At the hot end of a MIG torch, one small piece has to hold the contact tip, carry the nozzle's insulator, feed 300 A to the tip and let the shielding gas out into the nozzle.

Distances are from the end of the neck, towards the arc.
- Neck: copper tube, 14 mm outside and 8 mm bore, joined for good.
- Nozzle insulator: threaded M12 x 1 inside, behind a plain mouth 12.2 mm wide and 2.5 mm deep. It seats at 6 mm and ends at 36 mm.
- Contact tip: M6 thread, 6 mm long, seating at 50 mm.
- Nozzle: 15 mm bore round the gas outlet and the tip.
- Wire liner: 3.6 mm thick, arrives through the neck and ends at 44 mm. The gas flows round it.

The gas has to leave between insulator and tip, evenly on both sides. Tips are changed often, so the thread will see wear. Quantity: 1,500 a year.

The neighbours lie one behind the other on one axis, so this is a stepped, turned piece. C360 brass carries the current, solders to copper and cuts clean threads.

A 7.9 mm spigot, 10 mm long, is silver-soldered into the neck, since soft solder would melt this near the arc. A 14 mm collar continues the tube's outside for 6 mm and stops the insulator. Then follows the M12 x 1 thread, in full from 8.5 mm up to 36 mm, with its run-out under the insulator's plain mouth, and a 10 mm nose up to the tip's seat at 50 mm.

The through bore is 5 mm, which is also the core size for M6, so the tip's thread is simply tapped into its end, 8 mm deep. That is more than the tip's own 6 mm, so the tip always seats on its face.

One 2.5 mm cross hole at 39 mm opens on both sides. Its two mouths give 9.8 mm², against 9.5 mm² round the liner, so they don't throttle the gas. The section left there is 46 mm², or 6.5 A/mm² at 300 A.

The part in build123d (millimetres):

```python
"""Tip holder."""

import math
from dataclasses import dataclass
from build123d import *

PITCH = {3: 0.5, 4: 0.7, 5: 0.8, 6: 1, 8: 1.25, 10: 1.5, 12: 1.75, 20: 2.5}
NECK_TUBE = 14
NECK_WALL = 3
TIP_SEAT = 50


def facing(way, at, a=0.0, b=0.0):
    """A work plane that looks along way, at that coordinate; a and b place its origin on the other two axes, in x, y, z order."""
    sign = 1 if way[0] == "+" else -1
    origin, normal, across = {"X": ((at, a, b), (sign, 0, 0), (0, sign, 0)), "Y": ((a, at, b), (0, sign, 0), (1, 0, 0)), "Z": ((a, b, at), (0, 0, sign), (1, 0, 0))}[way[1]]
    return Plane(origin, across, normal)


def corners(points):
    """A polygon of (x, y) or (x, y, radius), anticlockwise, as the circles of its corners."""
    circles = []
    for a, b, c in zip([points[-1], *points], points, [*points[1:], points[0]]):
        r = b[2] if len(b) > 2 else 0
        u, v = (Vector(p[0] - b[0], p[1] - b[1]).normalized() for p in (a, c))
        turn = v.cross(u).Z
        centre = Vector(*b[:2]) + (u + v) * (r / abs(turn) if r else 0)
        circles.append((centre.X, centre.Y, math.copysign(r, turn)))
    return circles


def wrapped(circles, grow=0.0):
    """A band laid anticlockwise round circles (x, y, r), hollow where r is negative: for each its centre, radius, and where the band arrives and leaves."""
    circles = [(x, y, r + grow) for x, y, r in circles]
    normals = []
    for (x0, y0, r0), (x1, y1, r1) in zip(circles, [*circles[1:], circles[0]]):
        normals.append(math.atan2(y1 - y0, x1 - x0) - math.acos(max(-1, min(1, (r0 - r1) / math.hypot(x1 - x0, y1 - y0)))))
    return [((x, y), r, *((x + r * math.cos(a), y + r * math.sin(a)) for a in (normals[k - 1], normals[k]))) for k, (x, y, r) in enumerate(circles)]


def outline(circles, plane=Plane.XY, grow=0.0):
    """The sketch inside that band."""
    if len(circles) == 1:
        x, y, r = circles[0]
        return plane * Face(Wire.make_circle(r + grow, Plane((x, y, 0))))
    edges, band = [], wrapped(circles, grow)
    for (centre, r, a, b), following in zip(band, [*band[1:], band[0]]):
        if math.dist(a, b) > 1e-4:
            edges.append(Edge.make_tangent_arc(a, ((centre[1] - a[1]) / r, (a[0] - centre[0]) / r), b))
        if math.dist(b, following[2]) > 1e-4:
            edges.append(Edge.make_line(b, following[2]))
    return plane * Face(Wire(edges))


def turned(profile, plane=Plane.XY):
    """A profile of (r, z) or (r, z, radius), anticlockwise, revolved about the plane's normal."""
    return plane * Solid.revolve(outline(corners(profile), Plane.XZ), 360, Axis.Z)


def steps(outside, bore=(), chamfer=0.4):
    """The profile of a turned piece from its steps (diameter, from, to), outside and in the bore, with outer corners chamfered."""
    line = [(d / 2, z) for d, *zs in outside for z in zs]
    line += [(d / 2, z) for d, *zs in bore for z in zs][::-1] or [(0, line[-1][1]), (0, line[0][1])]
    return broken(line, chamfer)


def broken(line, size=0.4):
    """A profile with its square outer corners chamfered."""
    out = []
    for a, b, c in zip([line[-1], *line], line, [*line[1:], line[0]]):
        u, v = (Vector(p[0] - b[0], p[1] - b[1]) for p in (a, c))
        if size and len(b) == 2 and b[0] and min(u.length, v.length) > 2.2 * size and v.normalized().cross(u.normalized()).Z > 0.95:
            out += [(b[0] + w.X * size, b[1] + w.Y * size) for w in (u.normalized(), v.normalized())]
        else:
            out.append(b)
    return out


def cut(*solids):
    add(list(solids), mode=Mode.SUBTRACT)


@dataclass
class Holes:
    """Like holes that enter at a plane. depth is that of the full diameter or thread; seat is a counterbore (diameter, depth), sink the mouth of a countersink."""

    name: str
    plane: Plane
    points: list
    d: float
    depth: float
    through: bool = False
    pitch: float = 0
    reamed: bool = False
    seat: tuple = ()
    sink: float = 0

    @property
    def drilled(self):
        return self.depth + (0 if self.through else 2 * self.pitch + self.reamed)

    def solids(self):
        core = (self.d - self.pitch - 0.2 * self.reamed) / 2
        floor = [(0, -self.depth)] if self.through else [(0, -self.drilled - 0.6 * core)]
        if self.drilled > self.depth:
            floor += [(core, -self.drilled), (core, -self.depth)]
        mouth = [(self.d / 2, -self.seat[1]), (self.seat[0] / 2, -self.seat[1]), (self.seat[0] / 2, 0)] if self.seat else [(self.d / 2, 0)]
        if self.sink:
            mouth = [(self.d / 2, (self.d - self.sink) / 2), (self.sink / 2, 0)]
        hole = turned([*floor, (self.d / 2, -self.depth), *mouth, (0, 0)])
        return [self.plane.location * Pos(*p) * hole for p in self.points]

    def places(self, lift=0.0):
        return [self.plane.location * Pos(*p, lift) for p in self.points]


CENTRE = [(0, 0)]


def tapped(name, plane, size, depth, points=CENTRE, pitch=0, **more):
    return Holes(name, plane, points, size, depth, pitch=pitch or PITCH[size], **more)


def drill(*groups):
    for holes in groups:
        cut(*holes.solids())


NECK_SPIGOT = NECK_TUBE - 2 * NECK_WALL - 0.08
BUSH_FROM = 6
NOZZLE_SEAT = 36
TIP_HOLDER_PROFILE = steps([(NECK_SPIGOT, -10, 0), (NECK_TUBE, 0, BUSH_FROM), (12, BUSH_FROM, NOZZLE_SEAT), (10, NOZZLE_SEAT, TIP_SEAT)], [(5, -10, TIP_SEAT)])
TIP_HOLDER_HOLES = [tapped("Contact tip", facing("+Z", TIP_SEAT), 6, 8), Holes("Gas", facing("+X", 5, 0, NOZZLE_SEAT + 3), CENTRE, 2.5, 10, True)]
profile = TIP_HOLDER_PROFILE
holes = TIP_HOLDER_HOLES

with BuildPart() as piece:
    revolve(outline(corners(profile), Plane.XZ), Axis.Z)
    drill(*holes)

result = piece.part
```
